We need the piece that ends a robot's forearm and lets the wrist be taken off from outside. Datum is the face against the wrist.

On the wrist side: a flat 75 mm across with a 54 mm bore, 4.8 mm deep. Eight M3 hexagon screws already stand in it, on a 62 mm circle at 36, 72, 108 and 144° and opposite these. Their heads are 6.4 mm across corners and 2.6 mm high, and a spanner can reach them only from the side. A radial M3 screw at 0°, 2.6 mm into the bore, must lock the connection.

On the arm side: a tube of 75 mm, bored 71.0 mm for 21 mm, whose end stands at 10 mm. It has a 3 mm pin hole at 180°, 6 mm from its end. A rubber band on a 72.6 mm seat closes the gap from 1.5 to 7.5 mm. Wires pass through the middle. When its brake slips, the wrist bends the piece with up to 37 N m. Yearly need: 3,000.

The screws can't be put in from the side, so the ring goes over their heads. Eight 7 mm keyholes let the heads through, and a 12° twist brings the 3.4 mm slots under them. The rim they clamp is 3.5 mm thick. Behind it a groove, 4 mm high and cut down to 54 mm diameter, gives room for heads and spanner.

The neck left inside the groove runs from 44 to 54 mm. At 37 N m it sees about 4.3 MPa, and the most loaded screw up to 37 × √((cos 36° / 3)² + (sin 36° / 5)²) / 0.031 = 351 N. That is a screw at 36° with the ring bent its worst way; 3 and 5 are the sums of cos² and sin² over the eight screws, which leave 0 and 180° empty.

A 53.92 mm pilot centres the ring, and a 3.05 mm notch in it takes the radial screw, so the twist can't undo itself. On the other side a 70.88 mm spigot, 20 mm long, is bonded into the tube and cross-pinned.

Nearly everything is round, so I turn it from thick-walled 6061-T6 tube, mill the keyholes and notch, then tumble and anodise it.

The part in build123d (millimetres):

```python
"""Forearm ring."""

from math import cos, radians, sin
from types import SimpleNamespace
from build123d import *

WRIST_STEP = 94.65
RATIO = 101
TORQUE_CONSTANT = 0.135  # N m an amp in the joint's motor
CLEAR = {2: 2.2, 2.5: 2.7, 3: 3.4, 4: 4.5}
PILOT_PLAY = 0.08
BOND = 0.06
LEAD_IN = 0.4
SLANT = 23
GASKET_GAP = 1.3
REGISTER = 0.5
BARE_RIM = 1.5  # the bright edge of a coupling flange, beside its band
FLANGE_RIM = 3.5
PILOT = 4.2
PILOT_NOTCH = 3.05
PORT_SCREW_AT = 2.6
TUBE_STOP = 1
BAND = 1.2
PLATE = 6
BOARD = 1.6
LOW_POST = 8
MID_POST = 15
TOP_POST = 6
STAR = 1.5
STAR_PLAY = 0.65
WASHER = 0.8
LINING = 0.5
DISC_SPRINGS = 3
SHIM = 0.5
STROKE = 2.5
PIN_LONG = 7.5
PIN_HOLLOW = 5
PIN_INSET = 2.2
ROD_TIP_D = 1.5
SPRING_FITTED = 5.5
HEAD_ANGLE = 258
HEAD = (10, 20, 7)
READER_ANGLE = 204
READER = 2.5
READER_GAP = 0.6
MAGNET_GRIP = 4
MAGNET = 3.5


def joint_size(**sizes):
    """A joint size, with the levels of its stack along z."""
    j = SimpleNamespace(**sizes)
    j.port = j.step - j.out
    j.nose = j.seam - j.out
    j.gear = j.flange - j.out
    j.seat = j.gear + j.gear_long
    j.floor = j.seat + j.ledge
    j.front = j.seat + j.seal_wide + j.lip
    j.rotor = j.front + j.bearing_wide + 2.5
    j.stator = j.rotor + 2
    j.rear = j.stator + j.stack + j.winding + 1
    j.sleeve = j.rear + j.spigot
    j.deck = j.sleeve + PLATE
    j.clutch = j.deck + 0.5
    j.star = j.clutch + WASHER + LINING
    j.spring = j.star + STAR + LINING + WASHER
    j.disc_high = j.disc_thick + j.dish
    j.clip = j.spring + DISC_SPRINGS * j.disc_high + SHIM
    j.pin = j.star - (STROKE - STAR) / 2 - PIN_LONG
    j.pin_floor = j.pin + PIN_HOLLOW - SPRING_FITTED
    j.pin_r, j.star_r = j.brake_r - PIN_INSET, j.brake_r - ROD_TIP_D / 2 - STAR_PLAY
    j.board = j.deck + LOW_POST
    j.parts = j.board + BOARD
    j.cover = j.parts + MID_POST
    j.generator = j.gear + 3.5
    j.shaft_nose, j.shaft_tail = j.gear + 0.5, j.board + 8
    j.magnet = j.cover - READER - READER_GAP - MAGNET
    j.tube_long = j.magnet + MAGNET_GRIP + j.out - TUBE_STOP
    j.cap = j.mouth + GASKET_GAP / cos(radians(SLANT))
    j.register_r = j.r - REGISTER
    j.amps, j.peak_amps = (round(torque / RATIO / j.efficiency / TORQUE_CONSTANT, 1) for torque in (j.rated, j.peak))
    j.head_r = j.disc_r - 3.4 + HEAD[0] / 2
    j.reader_r, j.reader_screws = j.magnet_r + 3, 2 * j.magnet_r + 1
    for ref, angle in (("J6", j.brake_plug), ("J7", READER_ANGLE), ("J8", HEAD_ANGLE)):
        j.plugs[ref] = (j.plug_r * cos(radians(angle)), j.plug_r * sin(radians(angle)), angle)
    j.coupling_angles = [360 / (j.couplings + 2) * k + side for side in (0, 180) for k in range(1, j.couplings // 2 + 1)]
    return j


SMALL = joint_size(
    name="Small", r=37.5, out=51.5, step=WRIST_STEP, seam=7.5, flat=13, mouth=23,
    cap_wall=2, skirt=42, skirt_r=35.8, skirt_tilt=4, top=55, crown_r=24, crown_tilt=0, crown_shift=0,
    post_r=29, posts={60: TOP_POST, 180: TOP_POST, 300: TOP_POST},
    screw=3, couplings=8, coupling_screw=10, coupling_r=31, port_screw=12,
    inner_r=34.3, port_r=27, pilot_r=25.2, relief_r=33.5, port_ring=7, port_thread=8.1, keyhole=7, twist=12,
    flange=6, flange_hub_r=27, ledge=10, web=4.5, hub_r=15.5, sleeve_r=28.5, rib=8,
    gear_size=14, gear_r=35, gear_long=23.5, gear_ring=14, gear_screws=8, gear_screw_r=32, gear_screw=20, race_r=27.5,
    spline_r=25, spline_wide=6, pitch_r=17.8, outputs=8, output_r=22, output_screw=16, generator_long=6.5,
    seal_r=10.5, seal_wide=3, lip=1, bearing="6802", journal_r=7.5, inner_ring_r=8.95, bearing_r=12, bearing_wide=5,
    stator_r=25, stack=8, winding=4, gap_r=17.5, stator_rim=1.6, rotor_r=9, collar_r=10.5,
    end_r=7, groove_r=6.7, clip_thick=1, clip_lug=3.5, shaft_bore_r=4.5, tube_r=3.5, tube_wall=0.75, tube_seal_r=5.5, tube_seal_wide=2, bundle=2.1,
    spigot=2, plate_r=33.5, plate_flat=28.5, plate_screw_r=30, plate_screw=12, board_r=33.2, board_hole=17, brake_r=21, star_hub_r=14,
    disc_hub_r=10, disc_r=14, magnet_r=10, cover_r=22, cover_flat=16.5, cover_hole_r=6.5,
    plugs={"J1": (23, 4.6, 0), "J2": (23, -4.1, 0), "J3": (21.5, -17.3, 90), "J4": (23, -11.5, 90), "J5": (21.5, 14.6, 0)}, plug_r=28.5, brake_plug=148,
    free={"J1": 38, "J2": 42, "J3": 44, "J4": 41, "J5": 57, "J6": 20, "J7": 22, "J8": 23, "tube": 98}, arch=16, motor_arch=17, phase_wire="AWG26",
    lining_r=10, lining_bore=14.2, disc_d=23.7, disc_bore=14.3, disc_thick=0.3, disc_free=0.75, dish=0.15, disc_newtons=33, shim_r=10, waves=4, wave_thick=0.3, wave_newtons=60,
    rated=11, peak=28, torque=0.25, efficiency=0.7, fuse=2.5)
FORE_R = 37.5
FORE_WALL = 2.5
TUBE_SKIM = 0.5
LAP = 20
SPIGOT_WALL = 3.5
CROSS_PIN, CROSS_PIN_LONG, CROSS_PIN_AT = 3, 6, 6  # clocks each bonded end of a tube, and backs the bond up
END_RING = SMALL.seam + 2.5
END_RING_BORE_R = 22
FORE_SPIGOT_R = FORE_R - FORE_WALL + TUBE_SKIM - BOND
FORE_BORE_R = FORE_SPIGOT_R + BOND - SPIGOT_WALL
DOWN = (Align.CENTER, Align.CENTER, Align.MAX)


def around(r, angles, z=0):
    return [Rot(0, 0, a) * Pos(r, 0, z) for a in angles]


def broken(corners):
    """A half section (r, z); a third number breaks that corner."""
    points = []
    for k, (r, z, *edge) in enumerate(corners):
        for other in (corners[k - 1], corners[(k + 1) % len(corners)]) if edge else ():
            way = Vector(other[0] - r, other[1] - z).normalized() * edge[0]
            points.append((r + way.X, z + way.Y))
        if not edge:
            points.append((r, z))
    return points


def half_section(corners):
    with BuildSketch(Plane.XZ) as sketch:
        Polygon(*broken(corners), align=None)
    return sketch.sketch


def cut_pilot_notch(j):
    with Locations((j.port_r, 0, PILOT_NOTCH / 2 - PORT_SCREW_AT)):
        Box(20, PILOT_NOTCH, PILOT, align=DOWN, mode=Mode.SUBTRACT)


def keyholes(j):
    with BuildSketch() as sketch:
        for a in j.coupling_angles:
            SlotArc(Edge.make_circle(j.coupling_r, start_angle=a, end_angle=a + j.twist), CLEAR[j.screw])
        with Locations(*around(j.coupling_r, [a + j.twist for a in j.coupling_angles])):
            Circle(j.keyhole / 2)
    return sketch.sketch


def pilot_section(j, bore_r):
    return [(bore_r, -PILOT), (j.port_r - PILOT_PLAY / 2, -PILOT, LEAD_IN), (j.port_r - PILOT_PLAY / 2, 0)]


def rim_section(j):
    return [(j.r, 0, LEAD_IN), (j.r, BARE_RIM), (j.r - BAND, BARE_RIM), (j.r - BAND, FLANGE_RIM), (j.flange_hub_r, FLANGE_RIM)]


def cross_pin_place(r, z, angle=0):
    return Rot(0, 0, angle) * Pos(r, 0, z) * Rot(0, 90, 0)


END_RING_PIN = cross_pin_place(FORE_R, END_RING + CROSS_PIN_AT, 180)


def cut_cross_pins(*places):
    with Locations(*places):
        Hole(CROSS_PIN / 2, CROSS_PIN_LONG + 1)


def forearm_ring_section():
    j, top, bore_r = SMALL, END_RING + LAP, FORE_BORE_R
    return [*pilot_section(j, END_RING_BORE_R), *rim_section(j), (j.flange_hub_r, j.seam), (j.r, j.seam), (j.r, END_RING),
            (FORE_SPIGOT_R, END_RING), (FORE_SPIGOT_R, top, 1), (bore_r, top, LEAD_IN), (bore_r, END_RING + 3), (END_RING_BORE_R, END_RING + 3, 1)]


with BuildPart() as ring:
    revolve(half_section(forearm_ring_section()))
    extrude(keyholes(SMALL), FLANGE_RIM, dir=(0, 0, 1), mode=Mode.SUBTRACT)
    cut_pilot_notch(SMALL)
    cut_cross_pins(END_RING_PIN)

result = ring.part
```
